A welder's column is open at the back, 430 mm wide between two returns of 9.5 mm plate, and three equal ties bridge the gap, centred 49, 882 and 1,700 mm above the floor. Two flat sheet covers close the opening in a wet, dusty workshop, one from 50 to 880 mm above the floor and one from 884 to 1,714. The middle tie also carries a transformer of about 90 kg while it is pushed in, on two runners that rest on its top edge 150 mm either side of the centre plane; with 30 machines a year, 90 ties are needed.

Each tie is a plain S235 plate, 430 x 60 x 9.53 mm, laser-cut and welded between the returns. It has the returns' thickness, so its outside lies flush with them, and the covers sit flat once the welds are ground level on that side.

The 60 mm height does two jobs. Behind the 4 mm joint between the covers, the middle tie reaches 28 mm past the edge of each, so the joint is backed. It also stands on edge under the transformer. If the whole weight rests on this tie, each runner brings 440 N, 65 mm from the tie's end: 440 x 65 / (9.53 x 60² / 6) = 5 MPa.

The tie has no holes, because the covers screw to the returns. One blank therefore serves all three heights.

The model, in FreeCAD:

```python
"""Rear rail: one tie, lying flat about its own middle, with its 60 mm height along Y."""

import FreeCAD as App
import Part
from FreeCAD import Vector

T10 = 9.53
COL_W = 650
COL_RETURN = 110
REAR_GAP = COL_W - 2 * COL_RETURN
RAIL_H = 60

result = Part.makeBox(REAR_GAP, RAIL_H, T10, Vector(-REAR_GAP / 2, -RAIL_H / 2, 0))
Part.show(result)
```
